Design the middle of a driven wheel for a combat robot; we make six a year. It links a metal hub to two thin spiked rings, and should soften landings before they reach a small gearbox.

Measure from the wheel's axis and from the hub's flange. The hub has an 11 mm seat, 12.5 mm long, under a 22 mm flange. Three 2.2 mm thread-forming screws come through the flange at 8.9 mm radius, 120° apart, the first at 0°. An M3 set screw sits in the seat 5.4 mm below the flange, at 30°, and a key must reach it from outside the wheel.

One ring bolts to each face with six M2 screws at 32 mm radius, every 60° from 0°. The rings are 70 mm across without their spikes; stay inside that.

The peak torque is 0.3 N m. The wheel also takes the robot's 13.4 N weight, with shocks.

The core must flex under a landing yet hold screws, so it is cut from hard polyurethane plate. Routing suits six a year.

Its form is a spoked wheel, 10.8 mm thick, which puts the set screw at mid-thickness. Six spokes, 3.6 mm wide, run out to the six ring screws, and a 2.3 mm rim ties them together. Lugs of 2.8 mm radius surround the 2.2 mm holes and end at 34.8 mm, just inside the rings. At 0.3 N m each screw carries 0.3/0.032/6 = 1.6 N, so the sections are set by shock and not by drive.

The three hub screws bite into the roots of every second spoke, where there is material beyond the 17 mm centre. The set screw's 3.4 mm passage runs out between two spokes and through the rim. The 11.1 mm bore slips over the hub. Inside corners have 1.7 mm radii for the cutter.

The part in FreeCAD (millimetres):

```python
"""Wheel core. The hub's flange lies on z = 10.8; z = 0 is the opposite face."""

import math
import FreeCAD as App
import Part
from FreeCAD import Vector


def sin(degrees):
    return math.sin(math.radians(degrees))


def cos(degrees):
    return math.cos(math.radians(degrees))


def along(start, angle, distance):
    """The point that lies that far from start, at that angle."""
    return Vector(start[0] + distance * cos(angle), start[1] + distance * sin(angle), 0)


CLEAR = {2: 2.2, 3: 3.4, 4: 4.5}  # for metric screws
SMALL_PILOT = 1.7
LEAD = 0.3  # lead-in chamfer
RELIEF = 1.7  # radius of the inside corners, for the router
PLAY = 0.2  # the bore is wider than the hub by half of this
LUGS, LUG_CIRCLE, LUG_R = 6, 32, 2.8
CORE_W, CORE_RIM, CORE_HUB, SPOKE_W = 10.8, (27.2, 29.5), 8.5, 3.6
HUB_D = 11
HUB_SCREW_R, SET_SCREW_TURN = 8.9, 30


def lead_in(diameter, depth):
    """The room of a flat-bottomed hole with a chamfered mouth, from z = 0 down."""
    hole = Part.makeCylinder(diameter / 2, depth, Vector(0, 0, -depth))
    mouth = Part.makeCone(diameter / 2, diameter / 2 + LEAD, LEAD, Vector(0, 0, -LEAD))
    return hole.fuse(mouth)


CORE_PILOTS = [along((0, 0), 120 * k, HUB_SCREW_R) for k in range(3)]
CORE_LUGS = [along((0, 0), 360 / LUGS * k, LUG_CIRCLE) for k in range(LUGS)]
CORE_BORE = HUB_D + PLAY / 2


def lug():
    """The round-ended lug on the x axis, rooted in the rim."""
    root = CORE_RIM[1] - 1
    a, b = Vector(root, -LUG_R, 0), Vector(LUG_CIRCLE, -LUG_R, 0)
    c, d = Vector(LUG_CIRCLE, LUG_R, 0), Vector(root, LUG_R, 0)
    wire = Part.Wire([
        Part.LineSegment(a, b).toShape(),
        Part.Arc(b, Vector(LUG_CIRCLE + LUG_R, 0, 0), c).toShape(),
        Part.LineSegment(c, d).toShape(),
        Part.LineSegment(d, a).toShape(),
    ])
    return Part.Face(wire).extrude(Vector(0, 0, CORE_W))


def core_body():
    rim = Part.makeCylinder(CORE_RIM[1], CORE_W).cut(Part.makeCylinder(CORE_RIM[0], CORE_W))
    hub = Part.makeCylinder(CORE_HUB, CORE_W)
    spoke = Part.makeBox(LUG_CIRCLE, SPOKE_W, CORE_W, Vector(0, -SPOKE_W / 2, 0))
    arms = []
    for k in range(LUGS):
        for shape in (spoke, lug()):
            arms.append(shape.rotated(Vector(0, 0, 0), Vector(0, 0, 1), 360 / LUGS * k))
    body = rim.multiFuse([hub] + arms).removeSplitter()
    corners = [
        e for e in body.Edges
        if e.BoundBox.ZLength > CORE_W / 2
        and math.hypot(e.CenterOfMass.x, e.CenterOfMass.y) < LUG_CIRCLE
    ]
    return body.makeFillet(RELIEF, corners)


core = core_body()

bore = lead_in(CORE_BORE, CORE_W)
bore.translate(Vector(0, 0, CORE_W))
core = core.cut(bore)

for point in CORE_LUGS:
    core = core.cut(Part.makeCylinder(CLEAR[2] / 2, CORE_W + 2, point - Vector(0, 0, 1)))
for point in CORE_PILOTS:
    core = core.cut(Part.makeCylinder(SMALL_PILOT / 2, CORE_W + 2, point - Vector(0, 0, 1)))

# the way to the set screw
core = core.cut(Part.makeCylinder(CLEAR[3] / 2, LUG_CIRCLE, Vector(0, 0, CORE_W / 2), along((0, 0), SET_SCREW_TURN, 1)))

result = core
Part.show(result)
```
